- Inner cross wall of a lift-top coffee table, between an open bay (-x) and a closed bin (+x). It carries one of the two lift hinges.
- Room: 470 mm between the long walls, 190 mm between bottom and fixed top. Datum: its middle, y toward the sitter, z up.
- Each long wall has 3 mm pilots at z = ±50 and an 8 mm hole, 10.5 deep, at z = 0.
- Fixed top and bottom board both have 8 mm holes, 10.5 deep, at y = ±128. At y = ±160 the top has 3 mm pilots, and the bottom has holes for 4 x 40 screws.
- Hinge bracket, 2 mm steel, on the bin side: 4 mm holes at y = 30, 50, 170 and 190, z = 8 and 42.
- Shelf supports, 5 mm, on the bay side: y = -190 and 170, z = -3.
- Hinge load: 100 N down, 313 mm toward the sitter from the bracket's middle.
- Needed: 20,000 a year.

Two sets of fittings meet in one 15 mm board, so the holes must not run into each other. The board is faced MDF, router-cut to 470 x 190 mm. Its neighbours cover all four edges, so none is banded.

The hinge brings 31 Nm, but in the plane of the board. Shared by eight screws, that is about 73 N of shear on the worst one. Their 2.5 mm pilots are 12 mm deep. The shelf pins' holes enter 8 mm from the other side, so the two would overlap in depth. The closest pair is 11 mm apart, which leaves about 7 mm of board between them.

Two cams and a dowel join each upright edge to a long wall, and two of each hold the fixed top. All the cam bores open into the bay. The lower edge has dowel holes and 27 mm deep pilots for the screws from below.

The model, in FreeCAD:

```python
"""Divider."""

import FreeCAD as App
import Part
from FreeCAD import Vector

DEPTH, T = 500, 15
WALL_H = 190
BIN_D = DEPTH - 2 * T
CAM_D, CAM_H, CAM_BACK = 15, 12, 24
BOLT_HOLE = 8
DOWEL_D = 8
DOWEL_L = 30
DOWEL_IN_FACE = 10
PIN_D, PIN_L = 5, 16
FACE_HOLE = 12  # the deepest hole in a board's face
CAM_Z = (-50, 50)  # from the middle of a wall, where its dowel sits
TOP_CAM_Y, TOP_DOWEL_Y = (-160, 160), (-128, 128)
PIN_Y, PIN_Z = (-190, 170), -3
BASE_SCREW_Y, BASE_DOWEL_Y = (-160, 160), (-128, 128)
BASE_SCREW = (4, 40)
BASE_PILOT = 2.8
HINGE_PILOT = 2.5
HINGE_Y = 110
HINGE_Z = 20
BRACKET_UP = 5
BRACKET_SCREW_X, BRACKET_SCREW_PITCH = (-80, -60, 60, 80), 34
SIDES = (-1, 1)
BRACKET_HOLES = [(x, BRACKET_UP + s * BRACKET_SCREW_PITCH / 2) for x in BRACKET_SCREW_X for s in SIDES]

X, Y, Z = Vector(1, 0, 0), Vector(0, 1, 0), Vector(0, 0, 1)

body = Part.makeBox(T, BIN_D, WALL_H, Vector(-T / 2, -BIN_D / 2, -WALL_H / 2))
holes = []


def hole(x, y, z, direction, diameter, depth):
    holes.append(Part.makeCylinder(diameter / 2, depth, Vector(x, y, z), direction))


# An upright edge: two cams with a dowel between them.
for s in SIDES:
    for z in CAM_Z:
        hole(0, s * BIN_D / 2, z, Y * -s, BOLT_HOLE, CAM_BACK)
        hole(-T / 2, s * (BIN_D / 2 - CAM_BACK), z, X, CAM_D, CAM_H)
    hole(0, s * BIN_D / 2, 0, Y * -s, DOWEL_D, DOWEL_L - DOWEL_IN_FACE)

# A side of the bay: the fixed top's joint and the shelf pins' holes.
for y in TOP_CAM_Y:
    hole(0, y, WALL_H / 2, -Z, BOLT_HOLE, CAM_BACK)
    hole(-T / 2, y, WALL_H / 2 - CAM_BACK, X, CAM_D, CAM_H)
for y in TOP_DOWEL_Y:
    hole(0, y, WALL_H / 2, -Z, DOWEL_D, DOWEL_L - DOWEL_IN_FACE)
for y in PIN_Y:
    hole(-T / 2, y, PIN_Z, X, PIN_D, PIN_L / 2)

# Base joint: screw pilots and dowels
for y in BASE_SCREW_Y:
    hole(0, y, -WALL_H / 2, Z, BASE_PILOT, BASE_SCREW[1] - T + 2)
for y in BASE_DOWEL_Y:
    hole(0, y, -WALL_H / 2, Z, DOWEL_D, DOWEL_L - DOWEL_IN_FACE)

# Hinge pilots
for y, z in BRACKET_HOLES:
    hole(T / 2, HINGE_Y + y, HINGE_Z + z, -X, HINGE_PILOT, FACE_HOLE)

result = body.cut(holes).removeSplitter()
Part.show(result)
```
